- The fixed body of a wrist-size robot joint: holds the output bearing and centres the gear ring.
- Datum: outer face of the bearing cap, z = 0; +z toward the motor.
- Cap: seats at z = 3, six M3 screws on a 49.5 circle from 30°.
- Bearing outer ring: 41 dia, z = 1.5 to 9.5, clamped through a shim picked to fit, nominally 0.1.
- Gear cup: turns inside, 35.6 dia, and flexes; needs 1 mm clear all round.
- Gear ring: 52 dia, front face z = 19.5, O-ring 39 x 1 on that face; six M3 screws on a 46 circle from 0°, two 3 mm dowels at 90° and 270°.
- Link, in one of three places: 58 bore, six radial M3 at z = 8.5 from 15°, slot for a 3 mm pin at 45°, z = 5.5. In the other two the cap holds the joint, with the same pin.
- 19 N m peak; grease inside.
- 4,500 a year.

One pattern serves all three joints, so it carries both the radial threads and the cap threads. I turn it from 6061 bar, which keeps bearing and gear ring on one axis, then drill it.

The outside is a 57.96 mm spigot, 0.04 mm under the link's bore, down to z = 14, then 56 mm. The 41 mm bearing bore ends on a step to 38 mm, which backs the shim. At the rear a 2 mm deep, 52 mm recess centres the gear ring, with an O-ring seat 0.8 mm deep inside it.

The wall round the bearing is 8.5 mm, set by 6 mm of radial M3 thread. Cap screws, tie screws and radial screws start at 30°, 0° and 15°, so their holes miss each other. At peak, each radial screw carries 19 / 0.029 / 6 = 109 N. The dowels are pressed in here and slip into the gear ring.

The model, in CadQuery:

```python
"""Small gear housing."""

import cadquery as cq

EDGE, SLIP = 0.3, 0.04  # lead-in chamfer, play of spigots
PITCH = {2: 0.4, 2.5: 0.45, 3: 0.5, 4: 0.7, 5: 0.8, 6: 1, 8: 1}
PIN_D, PIN_ROOM, SPLINE_PIN = 3, 1, 8  # dowels of the joints, and the room under their ends
KEY_PIN = 6
KEY_PROUD = 2
KEY_IN = 2.5
CAP_T = 3
CAP_LIP = 1.5
SPIGOT_Z = 14
FIXED_SCREW_Z = 8.5
PILOT_L = 2
SHIM, NIP = 0.1, 0.03  # each ring of a roller bearing is measured and shimmed, so that it stands 0.02 to 0.04 proud and is clamped
SQUEEZED = 0.8

spigot = 58
roller_d, roller_w = 41, 8
teeth_d, cup_l = 35.6, 13
spline_d, spline_w, tie_pcd = 52, 5, 46

# stations along the axis
roller_z = CAP_LIP + roller_w
shim_z = roller_z - NIP
cup_z = roller_z + 2
gear_z = cup_z + cup_l
spline_z = gear_z - spline_w
top = spline_z + PILOT_L

rim_d = spline_d + 4
cup_room = round(teeth_d + 2.5)
gland_d = cup_room + 3


def tapped(places, m, length):
    """Threaded holes with their tapping drill's run-out; each place's z points out of the face."""
    thread = places.circle(m / 2).extrude(-length)
    drilled = places.circle((m - PITCH[m]) / 2).extrude(-(length + 2 * PITCH[m]))
    return thread.union(drilled)


# Corners (r, z) of the half section, up the outside and down the bore, with every proud edge chamfered.
outer_r, rim_r = (spigot - SLIP) / 2, rim_d / 2
roller_r, room_r, gland_r, spline_r = roller_d / 2, cup_room / 2, gland_d / 2, spline_d / 2
seat_z = shim_z + SHIM
gland_z = spline_z - SQUEEZED
corners = [
    (outer_r - EDGE, CAP_T), (outer_r, CAP_T + EDGE),
    (outer_r, SPIGOT_Z - EDGE), (outer_r - EDGE, SPIGOT_Z),
    (rim_r, SPIGOT_Z),
    (rim_r, top - EDGE), (rim_r - EDGE, top),
    (spline_r + EDGE, top), (spline_r, top - EDGE),
    (spline_r, spline_z),
    (gland_r + EDGE, spline_z), (gland_r, spline_z - EDGE),
    (gland_r, gland_z),
    (room_r + EDGE, gland_z), (room_r, gland_z - EDGE),
    (room_r, seat_z + EDGE), (room_r + EDGE, seat_z),
    (roller_r, seat_z),
    (roller_r, CAP_T + EDGE), (roller_r + EDGE, CAP_T),
]
housing = cq.Workplane("XZ").polyline(corners).close().revolve(360, (0, 0, 0), (0, 1, 0))

# cap screws
cap_face = cq.Workplane(cq.Plane(origin=(0, 0, CAP_T), xDir=(1, 0, 0), normal=(0, 0, -1)))
housing = housing.cut(tapped(cap_face.polarArray((roller_d + spigot) / 4, 30, 360, 6), 3, 6.5))

# tie screws
spline_face = cq.Workplane("XY", origin=(0, 0, spline_z))
housing = housing.cut(tapped(spline_face.polarArray(tie_pcd / 2, 0, 360, 6), 3, 9.5))

# radial screws
radial = tapped(cq.Workplane("YZ", origin=(spigot / 2, 0, FIXED_SCREW_Z)), 3, 6)
for k in range(6):
    housing = housing.cut(radial.rotate((0, 0, 0), (0, 0, 1), 15 + 60 * k))

# spline pins
spline_pins = (
    cq.Workplane("XY", origin=(0, 0, spline_z))
    .pushPoints([(0, tie_pcd / 2), (0, -tie_pcd / 2)])
    .circle(PIN_D / 2)
    .extrude(-(SPLINE_PIN / 2 + PIN_ROOM))
)
housing = housing.cut(spline_pins)

# On the spigot, midway between two radial screws.
key_hole = (
    cq.Workplane("YZ", origin=(spigot / 2, 0, CAP_T + KEY_IN))
    .circle(PIN_D / 2)
    .extrude(-(KEY_PIN - KEY_PROUD + PIN_ROOM))
    .rotate((0, 0, 0), (0, 0, 1), 45)
)
result = housing.cut(key_hole)
```
